Along each flank of a robot's wheeled base, a 170 mm drive wheel turns with its outer face 200 mm from the base's centreline, and must be closed off from shoes and dust. Two square posts offer faces at 211 mm from the centreline, 142 mm before and behind the axle, with M4 threads 105 and 210 mm above the floor. The same screw points hold a decorative outer panel, whose face spans 72 to 233 mm in height and stands 12 mm off this part on spacers; its top and bottom edges bend back to within 1.5 mm of this part. With that panel off, a technician must get at the wheel. End panels begin 240 mm before and behind the axle, where the base has narrowed by 19° a side from 170 mm on. Only the bumper, at the front up to 127 mm above the floor, begins at 252.5 mm, and it gives way by 10 mm toward the axle. Keep 25 mm off the floor and stay below 268 mm. 200 a year.

It is a cover with two shallow bends, so 2 mm aluminium sheet, laser-cut and bent, does it without tooling. The flat part is 339 mm long and lies on the two posts. Both ends bend in by 19° and run 73 mm on, to just short of the end panels. The bumper stands 13 mm off, and still almost 3 mm when it is pushed home. The sheet reaches from 32 to 266 mm above the floor.

Between the posts I cut a window of 240 x 141 mm with 15 mm corners. It opens the upper half of the wheel. Its edges lie 10 mm inside the outer panel's face at top and bottom, and that panel's bent edges close the gap between the two, so nothing shows when it is on. The sheet's inner face is 11 mm from the wheel.

Four 4.5 mm holes meet the posts' threads and let the outer panel's spacers clamp the skirt. The shape is the same from both ends, so one piece fits either flank. Cut edges are broken before powder coating.

The model, in FreeCAD:

```python
"""Side skirt: x runs along the robot from the axle, y up from the floor, z inward from the skirt's outer face, 213 mm from the centreline."""

import FreeCAD as App
import Part
from FreeCAD import Vector
from math import cos, radians, sin

SHEET = 2
CLEARANCE = {2: 2.4, 2.5: 2.9, 3: 3.4, 4: 4.5, 5: 5.5, 6: 6.6, 8: 9}
SKIRT_KNEE = 170
SKIRT_TAPER = 19
SKIRT_END = 240
SKIRT_Z = 30
SKIRT_TOP = 266
FLANK_Z = 72
FLANK_TOP = 233
BASE_POST_Y = 142
FLANK_SCREW_Z = (105, 210)

FLANK_SCREWS = [(way * BASE_POST_Y, z) for way in (-1, 1) for z in FLANK_SCREW_Z]


def holes(piece, places, d, depth):
    return piece.cut([Part.makeCylinder(d / 2, depth, Vector(x, y, 0)) for x, y in places])


def skin(knee, low, taper, leg, radius):
    """One side of the bent sheet's section, at a radius from the bends' axes, from end to end."""
    def point(way, angle, along=0):
        a = radians(angle)
        return Vector(way * (knee + radius * sin(a) + along * cos(a)), low,
                      2 * SHEET - radius * cos(a) + along * sin(a))

    edges = [Part.LineSegment(point(-1, 0), point(1, 0)).toShape()]
    for way in (-1, 1):
        edges.append(Part.Arc(point(way, 0), point(way, taper / 2), point(way, taper)).toShape())
        edges.append(Part.LineSegment(point(way, taper), point(way, taper, leg)).toShape())
    return edges, point(-1, taper, leg), point(1, taper, leg)


def flank(knee, low, high, taper, leg, corner):
    """A side of the base, x along the robot and y up, with both ends bent in."""
    # inside radius of one thickness
    outer, outer_left, outer_right = skin(knee, low, taper, leg, 2 * SHEET)
    inner, inner_left, inner_right = skin(knee, low, taper, leg, SHEET)
    ends = [Part.LineSegment(outer_left, inner_left).toShape(),
            Part.LineSegment(outer_right, inner_right).toShape()]
    section = Part.Wire(Part.sortEdges(outer + inner + ends)[0])
    piece = Part.Face(section).extrude(Vector(0, high - low, 0))

    # the legs' far corners are the only edges as long as the sheet is thick
    corners = [e for e in piece.Edges if abs(e.Length - SHEET) < 1e-4]
    piece = piece.makeFillet(corner, corners)
    return holes(piece, FLANK_SCREWS, CLEARANCE[4], SHEET)


skirt = flank(SKIRT_KNEE - 0.7, SKIRT_Z + 2, SKIRT_TOP, SKIRT_TAPER, (SKIRT_END - SKIRT_KNEE) / cos(radians(SKIRT_TAPER)) - 1, 2)

# wheel access
access = Part.makeBox(240, FLANK_TOP - FLANK_Z - 20, SHEET, Vector(-120, FLANK_Z + 10, 0))
access = access.makeFillet(15, [e for e in access.Edges if abs(e.Length - SHEET) < 1e-4])

result = skirt.cut(access)
Part.show(result)
```
